This piece joins a furnace shutter's hub to its long arm. Datum: the swing axis and the hub's lower face; depths run down from it.

- Hub: 75 mm across, a pilot of 46.96 x 2 mm, six M6 screws on a 62 mm circle, put in from below.
- Damper: 36 mm across, base at depth 11, two M5 threads 24 mm apart.
- Arm: a tongue 60 mm wide, from 62 to 111 mm out, depth 10 to 32. It tips on an 8 mm cross pin 69 mm out, depth 16. Two M6 screws, 94 mm out and 22.75 mm to each side, draw it up to level it. Midway between them an M8 jack screw in the tongue then presses up against this piece and locks the arm. At 111 mm it widens to 74 mm.
- Two 6.35 mm water tubes sweep under the hub, axes at depth 24.5. A cover and a tube saddle hang there too.

Disc and seal press down with 159 N, 364 mm out. Nothing may lie deeper than 38 mm. Clean room, no paint; 120 a year.

The levelling screws are the hard point. They hold the arm only 25 mm from its pin, so disc and seal alone pull them with 159 N x 295 / 25 = 1.9 kN. The jack screw's thrust comes on top. Between the tongue and the level of the hub's face there is room for a roof of just 8 mm, and that roof holds their threads. In 304 it is nearly three times as stiff as in aluminium. The piece is milled from solid, 139 x 76 x 33 mm.

The roof leaves 2 mm over the tongue, so the arm can tip. Cheeks 7.9 mm thick stand 60.2 mm apart, guide the tongue sideways and carry the cross pin. They end 101 mm out, 10 mm short of the arm's shoulder.

Under the hub the metal stops at depth 21, just above the tubes, and the heads of the hub's and damper's screws are sunk into it. From above, a 36 mm pocket 11 mm deep takes the damper and leaves a 10 mm floor. A 47 mm recess, 2.5 mm deep, centres the hub. M3 threads below hold cover and saddle.

CAD program (CadQuery, mm):

```python
"""Arm root. The swing axis is z, pointing up from the piece's underside; the hub's lower face is at z = ROOT_H, and the arm lies toward -x."""

import math
import cadquery as cq

PITCH = {2: 0.4, 3: 0.5, 4: 0.7, 5: 0.8, 6: 1, 8: 1.25}
CLEAR = {2: 2.4, 3: 3.4, 4: 4.5, 5: 5.5, 6: 6.6, 8: 9}
COUNTERBORE = {3: (6.5, 3.4), 4: (7.5, 4.4), 5: (9.5, 5.4), 6: (11, 7)}  # across, deep
BLIND = {2: 5, 3: 7, 4: 8, 5: 8.5, 6: 10}  # the usual depth of a blind thread
CORNER = 5.5
ROOT_H = 33
HUB_PCD = 62
BEARING_D = 47
DAMPER_D = 36
DAMPER_Z = 22
DAMPER_PCD = 24
ROOT_X, ROOT_W, ROOT_CORNER, ROOT_BEVEL = -101, 76, 19, 3
ROOT_FLOOR, ROOT_CHEEKS_X, ROOT_POCKET_X, ROOT_CEILING, ROOT_SEAT = 12, -25, -53, 25, 2.5
ARM_TONGUE_W = 60
ROOT_GAP = ARM_TONGUE_W + 0.2
CHANNEL_W = 31
TILT_X = -69
TILT_Z = 17
TILT_D = 8
TILT_MOUTH = 10
LEVEL_X = -94
LEVEL_Y = (CHANNEL_W + ARM_TONGUE_W) / 4
HUB_COVER_POSTS = [(0, -34), (0, 34), (30, 17)]
SADDLE_X = -45
SADDLE_Y = 24


def circle(d, count, start=0, at=(0, 0)):
    turns = [math.radians(start + 360 * k / count) for k in range(count)]
    return [(at[0] + d / 2 * math.cos(a), at[1] + d / 2 * math.sin(a)) for a in turns]


HUB_SCREWS = circle(HUB_PCD, 6)
DAMPER_SCREWS = circle(DAMPER_PCD, 2)
LEVEL_SCREWS, SADDLE_SCREWS = ([(x, -y), (x, y)] for x, y in ((LEVEL_X, LEVEL_Y), (SADDLE_X, SADDLE_Y)))


def drill(points, z, d, depth):
    """Holes from height z, upwards if the depth is positive."""
    return cq.Workplane("XY", origin=(0, 0, z)).pushPoints(points).circle(d / 2).extrude(depth)


def tap(points, z, d):
    """Blind threads, their core holes two pitches deeper."""
    depth = BLIND[d]
    return drill(points, z, d, depth).union(drill(points, z, d - PITCH[d], depth + 2 * PITCH[d]))


def counterbore(points, z, d, depth):
    return drill(points, z, CLEAR[d], depth).union(drill(points, z, *COUNTERBORE[d]))


# The plan of the arm root runs from ROOT_X to its cut corners
y = ROOT_W / 2
root = (
    cq.Workplane("XY")
    .polyline([(ROOT_X, -y), (y - ROOT_CORNER, -y), (y, ROOT_CORNER - y), (y, y - ROOT_CORNER), (y - ROOT_CORNER, y), (ROOT_X, y)])
    .close()
    .extrude(ROOT_H)
    .faces("<X")
    .edges(">Z")
    .chamfer(ROOT_BEVEL)
)

hub_space = cq.Workplane("XY", origin=(ROOT_CHEEKS_X, 0, 0)).box(ROOT_W, ROOT_W, ROOT_FLOOR, centered=(False, True, False))
channel = cq.Workplane("XY", origin=(ROOT_X, 0, 0)).box(ROOT_CHEEKS_X - ROOT_X, ROOT_GAP, ROOT_FLOOR, centered=(False, True, False))
pocket = (
    cq.Workplane("XY", origin=(ROOT_X, 0, 0))
    .box(2 * (ROOT_POCKET_X - ROOT_X), ROOT_GAP, ROOT_CEILING, centered=(True, True, False))
    .edges("|Z")
    .fillet(CORNER)
)
root = root.cut(hub_space).cut(channel).cut(pocket)

root = root.cut(drill([(0, 0)], ROOT_H, BEARING_D, -ROOT_SEAT))
root = root.cut(drill([(0, 0)], ROOT_H, DAMPER_D, DAMPER_Z - ROOT_H))
for d, places in ((6, HUB_SCREWS), (5, DAMPER_SCREWS)):
    root = root.cut(counterbore(places, ROOT_FLOOR, d, ROOT_H))
root = root.cut(tap(HUB_COVER_POSTS + SADDLE_SCREWS, ROOT_FLOOR, 3))
root = root.cut(drill(LEVEL_SCREWS, ROOT_H, 6, ROOT_CEILING - ROOT_H))

for s in (-1, 1):
    side = cq.Plane(origin=(TILT_X, s * ROOT_W / 2, TILT_Z), xDir=(1, 0, 0), normal=(0, s, 0))
    root = (
        root.copyWorkplane(cq.Workplane(side))
        .pushPoints([(0, 0)])
        .cskHole(TILT_D, TILT_MOUTH, 90, depth=ROOT_W / 2)
    )

result = root
```
